Wanted: the first reduction gear after the motor in a toy bead launcher. It turns freely on a fixed steel pin of 1.5 mm, at about 2,600 rpm in short bursts.

Measure x along that pin. The motor's pinion has 10 teeth of module 0.3, shifted +0.4, on an axis 9.9 mm away, between x -10.6 and -8.6. The next wheel has 38 teeth of module 0.4, shifted -0.4, 9.6 mm away, between x 1.2 and 3.0. A housing boss ends at x -10.2 and another gear begins at x 3.3. The motor's nose is at x -8.5. Its body fills x -8.1 to 3.5 and comes within 4.6 mm of your axis. Between x -2.8 and 0.8 a sliding part and its spring pass 3.0 mm from your axis. The next wheel turns on a 1.5 mm pin too, which runs on to x -13. Near the motor pinion the housing leaves a round room of 17.8 mm.

If the launcher jams, the gear carries 6 mN m until the current is cut. It should run quietly with little grease. Annual quantity: 100,000.

The motor's body lies between the two meshes, so the gear becomes a wheel and a pinion at the ends of a slim sleeve. Acetal runs on steel with little grease, and moulding gives both sets of teeth and the sleeve in one piece.

At 9.9 mm with a 10-tooth pinion of module 0.3, the wheel has 56 teeth. It is 17.2 mm across and 1.4 mm wide, and ends at x -8.7, 0.2 mm short of the motor's nose. Its rim clears the next wheel's pin by 0.27 mm. The other end has 10 teeth of module 0.4. They are shifted +0.4 to match the next wheel, which also thickens their roots: 0.9 mm of plastic remains over the bore.

The sleeve is 5.2 to 5.4 mm across and clears the motor by 1.9 mm and the sliding part by 0.4 mm. The bore is 1.56 mm, and its length of 13.3 mm keeps the wheel from wobbling. Each end has 0.1 mm of play.

In a jam the small teeth carry 6 / 2 = 3 N. Over 1.8 mm of contact that is about 14 MPa at the root, well within acetal's strength.

The model, in build123d:

```python
"""First gear. It turns freely on its pin, which lies along z here: heights are the brief's x."""

import math
from build123d import *

SIDES = (1, -1)
DRAFT = math.tan(math.radians(0.6))
MODULE = 0.4
PINION = 10
SHIFT = 0.4
FINE_MODULE, FIRST_WHEEL = 0.3, 56
GEAR_BORE = 1.56
FIRST_X = (-10.1, -8.7, 1.1, 3.2)


def polar(centre, radius, degrees):
    return centre[0] + radius * math.cos(math.radians(degrees)), centre[1] + radius * math.sin(math.radians(degrees))


def point(u, v, w, axis):
    return Vector(*{"x": (w, u, v), "y": (u, w, v), "z": (u, v, w)}[axis])


def outline(corners, w, axis="z", inset=0):
    """The closed wire of these corners at height w, moved inward by inset."""
    spots = [Vector(c[0], c[1]) for c in corners]
    hand = math.copysign(1, sum(a.cross(b).Z for a, b in zip(spots, spots[1:] + spots[:1])))
    runs = []
    for k, corner in enumerate(corners):
        come, go = (spots[k] - spots[k - 1]).normalized(), (spots[(k + 1) % len(spots)] - spots[k]).normalized()
        turn = math.atan2(come.cross(go).Z, come.dot(go))
        left = Vector(0, 0, 1).cross(come + go).normalized()
        tip = spots[k] + left * (hand * inset / math.cos(turn / 2))
        if len(corner) > 2 and corner[2]:
            radius = max(corner[2] - inset * hand * math.copysign(1, turn), 0.2)
            reach, rise = radius * math.tan(abs(turn) / 2), math.copysign(radius / math.cos(turn / 2) - radius, turn)
            runs.append([tip - come * reach, tip + left * rise, tip + go * reach])
        else:
            runs.append([tip])
    runs = [[point(p.X, p.Y, w, axis) for p in run] for run in runs]
    edges = []
    for run, following in zip(runs, runs[1:] + runs[:1]):
        if len(run) == 3:
            edges.append(Edge.make_three_point_arc(*run))
        if (following[0] - run[-1]).length > 1e-5:
            edges.append(Edge.make_line(run[-1], following[0]))
    return Wire(edges)


def turned(centre, profile, axis="z"):
    """A profile of (radius, height) corners revolved about an axis through centre."""
    wire = outline(profile, 0, "y")
    solid = Solid.revolve(Face(wire), 360, Axis.Z)
    return Plane(point(*centre, 0, axis), x_dir=(0, 1, 0) if axis == "x" else (1, 0, 0), z_dir=point(0, 0, 1, axis)).location * solid


def rod(centre, steps, axis="z"):
    """A solid of revolution through steps of (height, diameter)."""
    return turned(centre, [(0, steps[0][0]), *((d / 2, w) for w, d in steps), (0, steps[-1][0])], axis)


def post(centre, root, tip, d, axis="z"):
    """A boss, or the core pin of a hole, with draft; d at its tip."""
    return rod(centre, [(root, d + 2 * abs(tip - root) * DRAFT), (tip, d)], axis)


def toothed(teeth, module, shift, z0, z1, cut=None):
    """Involute teeth of 20 degrees, the first on +x; the wheels give most of the backlash. cut: only so many of them."""
    r, thinner = teeth * module / 2, 0.04 if teeth == PINION else 0.18
    base, root, tip = r * math.cos(math.radians(20)), r - module * (1.25 - shift), r + module * (1 + shift)
    involute = lambda radius: math.tan(a := math.acos(min(base / radius, 1))) - a
    half = lambda radius: math.degrees((math.pi / 2 + 2 * shift * math.tan(math.radians(20)) - thinner) / teeth + involute(r) - involute(radius))
    spot = lambda radius, degrees: Vector(*polar((0, 0), radius, degrees), z0)
    start = max(base, root)
    radii, edges, count = (start, (start + tip) / 2, tip), [], cut or teeth
    for k in range(count):
        middle, following = 360 * k / teeth, 360 * (k + 1) / teeth if k < count - 1 else 360
        for way in SIDES:
            edges.append(Edge.make_three_point_arc(*(spot(q, middle + way * half(q)) for q in radii)))
            if start > root:
                edges.append(Edge.make_line(*(spot(q, middle + way * half(q)) for q in (root, start))))
        edges += [Edge.make_line(spot(tip, middle - half(tip)), spot(tip, middle + half(tip))),
                  Edge.make_three_point_arc(spot(root, middle + half(root)), spot(root - (following - middle > 90), (middle + following) / 2), spot(root, following - half(root)))]
    return Solid.extrude(Face(Wire(edges)), (0, 0, z1 - z0))


with BuildPart() as gear:
    add([toothed(FIRST_WHEEL, FINE_MODULE, -SHIFT, *FIRST_X[:2]), post((0, 0), *FIRST_X[1:3], 5.2), toothed(PINION, MODULE, SHIFT, *FIRST_X[2:])])
    Cylinder(GEAR_BORE / 2, 30, mode=Mode.SUBTRACT)

result = gear.part
```
